Inside the end of a folded steel arm, a post pushes sideways on a floor plate while the arm's top holds it the other way. Without a wall across, that end would lean over like an open carton. Design the wall.

- It stands on the 5 mm floor plate; the arm's top sheet is 50 mm above that.
- Side walls: inner faces 152 mm apart. The bends between top and sides have a 4 mm inside radius.
- It carries 7.5 kN of sideways shear from floor to top.
- The post's nearest face is 12 mm away from it.
- It is put in from below after the post, and welded.
- 100 are made a year.

Shear from floor to top calls for a full plate with no openings. Over its width the stress is only 7,500 / (151.7 × 5) = 10 MPa, so strength doesn't set the thickness. I take 5 mm S235, the same thickness as the floor plate, which suits equal welds on both.

The plate is 151.7 mm wide and 49.85 mm high. That leaves 0.15 mm at each side and at the top, enough to slip it in between the walls and close enough to weld.

Square upper corners would foul the arm's bends and hold the plate down. They are clipped by 6 mm at 45°, which clears the 4 mm radius. The lower corners stay square on the floor.

It is a plain laser-cut blank, tumbled before welding.

The part in CadQuery (millimetres):

```python
"""Post rib. Stands on the floor plate, across the arm; its upper corners are clipped for the arm's bends.

Drawn lying flat: x runs across the arm from its middle, y up from the floor plate, z through the thickness.
"""

import cadquery as cq

ARM_W = 160
ARM_TOP = 194
ARM_T = 4
ARM_R = 4
POST_Z = 140
POST_WEB_T = 5
WELD_PLAY = 0.3  # of a piece in the hole in which it is welded

ARM_INSIDE = ARM_W - 2 * ARM_T - WELD_PLAY

half, high, clip = ARM_INSIDE / 2, ARM_TOP - ARM_T - WELD_PLAY / 2 - POST_Z, 1.5 * ARM_R
rib = (
    cq.Workplane("XY")
    .polyline([(half, 0), (half, high - clip), (half - clip, high), (clip - half, high), (-half, high - clip), (-half, 0)])
    .close()
    .extrude(POST_WEB_T)
)

result = rib
```
